At the far end of a robot's crosswise axis a toothed belt, 16 mm wide, turns back on itself. Please design the wheel it runs round.

The drive pulley at the other end measures 68.8 mm over its teeth, and the two strands must run parallel within 3 mm. The belt's teeth are 1.2 mm high. The wheel turns on a fixed pin in a block; distances are from the block's face. Two 12 × 24 × 6 ball bearings with a 5 mm spacer sleeve, 15 mm outside, occupy 4 to 21 mm. A 16 mm retaining clip lies just beyond, and the pin ends at 24.2 mm. The clip is pushed on sideways from 14 mm off the axis. The belt's middle is at 14.4 mm, and a frame member stands at 26.4 mm. As the belt is tightened, the rim enters a window 26 mm wide and 54 mm high, centred on the belt, by up to 7.4 mm.

Load: at most 0.9 kN radially, at 1.5 m/s. 600 a year.

This wheel transmits nothing, so it needs no teeth: the belt's tooth tips run on a smooth track. Its diameter is 68.8 mm, the same as the drive pulley's. The teeth hold each strand 1.2 mm farther out here than there, so the strands spread by 2.4 mm, inside the 3 mm allowed.

Nothing else guides the belt here, so two cheeks stand 2 mm above the track, with 0.4 mm of play on each side of the belt. That makes the wheel 20.8 mm wide and 72.8 mm over the cheeks. It passes the window with 2.6 mm on each side, and stops 1.6 mm short of the frame member.

The bearings take only 17 mm of that width. I recess the outer face by the remaining 3.8 mm, so pin and clip end inside the wheel. The recess is 48 mm across, because the clip starts 14 mm off centre and reaches out to 22 mm.

I turn it from aluminium bar. The bearing seats are 0.01 mm tight for the rotating outer rings, with a 20 mm bore between them that clears the sleeve.

The model, in CadQuery:

```python
"""Return pulley. Origin: on the pin's axis, in the wheel's inner face, 4 mm from the block's face; +z points away from the block.
The recess in its outer face leaves room to slide the clip onto the pin."""

import math
import cadquery as cq

LEAD_IN = 0.5
BEARING_PRESS = 0.01
BELT_PITCH = 5
PITCH_LINE = 0.61
TEETH, BELT = 44, 16
PULLEY_RIM, PULLEY_CHEEK, BELT_PLAY = 2, 2, 0.4
BEARING_D = 24
BEARING_W = 6
ROLLER_BORE = 20
RETURN_BEARINGS = 17
RETURN_RECESS = 48


def turned(corners):
    """Revolves a half section (radius, z) about the z axis."""
    return cq.Workplane("XZ").polyline(corners).close().revolve(360, (0, 0), (0, 1))


def hub_section(span):
    """The bore of an idler, from z = span down to 0, with a bearing seat at each end."""
    seat, bore = (BEARING_D - BEARING_PRESS) / 2, ROLLER_BORE / 2
    return [(seat + LEAD_IN, span), (seat, span - LEAD_IN), (seat, span - BEARING_W), (bore, span - BEARING_W), (bore, BEARING_W),
            (seat, BEARING_W), (seat, LEAD_IN), (seat + LEAD_IN, 0)]


r = round(TEETH * BELT_PITCH / (2 * math.pi) - PITCH_LINE, 1)
width = BELT + 2 * (BELT_PLAY + PULLEY_CHEEK)
result = turned(
    [(r + PULLEY_RIM, 0), (r + PULLEY_RIM, PULLEY_CHEEK), (r, PULLEY_CHEEK), (r, width - PULLEY_CHEEK),
     (r + PULLEY_RIM, width - PULLEY_CHEEK), (r + PULLEY_RIM, width), (RETURN_RECESS / 2, width), (RETURN_RECESS / 2, RETURN_BEARINGS)]
    + hub_section(RETURN_BEARINGS))
```
